Near each end of a carriage's way along an aluminium beam, an inductive limit switch must find a target. The switch is 12 mm across. It travels with its axis 12.5 mm above the beam's underside and its face 3.5 mm from the beam's side, and needs ordinary steel within 2 mm. It must trip 23 mm before the carriage meets its buffer and stay tripped while the buffer gives. A steel plate on the carriage passes 4 mm from the beam's side. Up to 13 mm above its underside the beam is only a 6 mm thick lip; from there to 25 mm it is solid. Two beams with two targets each make 320 a year.

The target is a flat plate, laser-cut from 2 mm S235, which an inductive switch sees at its full range. Two millimetres bring it within 1.5 mm of the switch and leave 2 mm to the passing carriage plate. Thinner sheet would not hold the head of a countersunk M3 screw, which is about 1.9 mm deep, and 1.5 mm sheet would lie 2 mm from the switch, at the very end of its range.

It is 45 mm long: 23 mm are used up when the buffer is met, and 22 mm remain for the buffer's give. Its 21 mm height covers the 12 mm face with 4.5 mm above and below. The two screws sit 5.5 mm above its middle, 28 mm apart, which puts them 18 mm up, in the solid part of the beam and not in the thin lip. Corners are rounded by 2 mm, and zinc plating keeps off rust.

CAD program (build123d, mm):

```python
"""Striker. Its origin lies in the middle of its back, on the beam's side and 12.5 mm above the beam's underside; y points up, z toward the switch."""

import math
from functools import cache
from build123d import *

CLEARANCE = {3: 3.4, 4: 4.5, 5: 5.5, 6: 6.6, 8: 9, 10: 11, 12: 13.5}
SUNK_HEAD = 2.24  # times the thread's diameter
STRIKER_LENGTH, STRIKER_Z = 45, (2, 23)  # a steel plate at each end of the carriage's way covers its switch 23 mm before the buffer
SHEET = 2  # the plate's thickness
WAYS = {"+x": (1, 0, 0), "-x": (-1, 0, 0), "+y": (0, 1, 0), "-y": (0, -1, 0), "+z": (0, 0, 1), "-z": (0, 0, -1)}
CUT = Mode.SUBTRACT


def both(size, middle=0):
    return (middle - size, middle + size)


def grid(first, second):
    return [(a, b) for a in first for b in second]


def spots(way, level, points):
    """Places on the plane at that level, given by the two other coordinates; their z points out along way."""
    k = "xyz".index(way[1])
    return [Location(Plane((*p[:k], level, *p[k:]), (0, 1, 0) if k == 0 else (1, 0, 0), WAYS[way])) for p in points]


def deeper(places, depth):
    return [at * Pos(0, 0, -depth) for at in places]


def rounded_path(points, closed):
    """Lines through the points; a point (a, b, radius) is rounded."""
    flat, ends = [Vector(p[0], p[1]) for p in points], []
    for k, p in enumerate(points):
        here = flat[k]
        if len(p) < 3 or not p[2]:
            ends.append((here, None, here))
            continue
        back, on = (flat[k - 1] - here).normalized(), (flat[(k + 1) % len(flat)] - here).normalized()
        half = math.radians(back.get_angle(on)) / 2
        reach = p[2] / math.tan(half)
        ends.append((here + back * reach, here + (back + on).normalized() * (p[2] / math.sin(half) - p[2]), here + on * reach))
    edges = []
    for k, (start, middle, end) in enumerate(ends):
        if middle is not None:
            edges.append(Edge.make_three_point_arc(start, middle, end))
        following = ends[(k + 1) % len(ends)][0]
        if (closed or k < len(ends) - 1) and (following - end).length > 1e-6:
            edges.append(Edge.make_line(end, following))
    return Wire(edges)


def outline(points, *voids):
    face = Face(rounded_path(points, True), [v if isinstance(v, Wire) else rounded_path(v, True) for v in voids])
    return face if face.normal_at().Z > 0 else -face


def frame_of(first, second, radius=0):
    """The corners of a rectangle."""
    return [(first[0], second[0], radius), (first[1], second[0], radius), (first[1], second[1], radius), (first[0], second[1], radius)]


def prism(axis, span, section, mode=Mode.ADD, taper=0):
    """Extrudes a section, given in the two other coordinates, from one end of span to the other."""
    face = section if isinstance(section, Face) else outline(section)
    plane = {"x": Plane.YZ.offset(span[0]), "y": Plane.XZ.offset(-span[0]), "z": Plane.XY.offset(span[0])}[axis]
    way, face = Vector(WAYS["+" + axis]) * math.copysign(1, span[1] - span[0]), plane * face
    return extrude(face if face.normal_at().dot(way) > 0 else -face, abs(span[1] - span[0]), taper=taper, mode=mode)


def block(x, y, z, radius=0, mode=Mode.ADD):
    return prism("z", z, frame_of(x, y, radius), mode)


def holes(places, diameter, depth, above=0):
    """Holes into the face; above clears what stands proud of it."""
    with Locations(*deeper(places, -above)):
        Cylinder(diameter / 2, depth + above, align=(Align.CENTER, Align.CENTER, Align.MAX), mode=CUT)


def clear(places, thread, depth, above=0):
    holes(places, CLEARANCE[thread], depth, above)


def sunk(places, thread, depth, above=0):
    """Clearance holes, countersunk for ISO 10642."""
    clear(places, thread, depth)
    head, hole = SUNK_HEAD * thread / 2, CLEARANCE[thread] / 2
    with Locations(*deeper(places, head - hole)):
        Cone(hole, head + above, head - hole + above, align=(Align.CENTER, Align.CENTER, Align.MIN), mode=CUT)


STRIKER_SCREWS = spots("+z", SHEET, grid(both(14), [5.5]))


@cache
def make_striker():
    with BuildPart() as part:
        block(both(STRIKER_LENGTH / 2), both((STRIKER_Z[1] - STRIKER_Z[0]) / 2), (0, SHEET), 2)
        sunk(STRIKER_SCREWS, 3, SHEET)
    return part.part


result = make_striker()
```
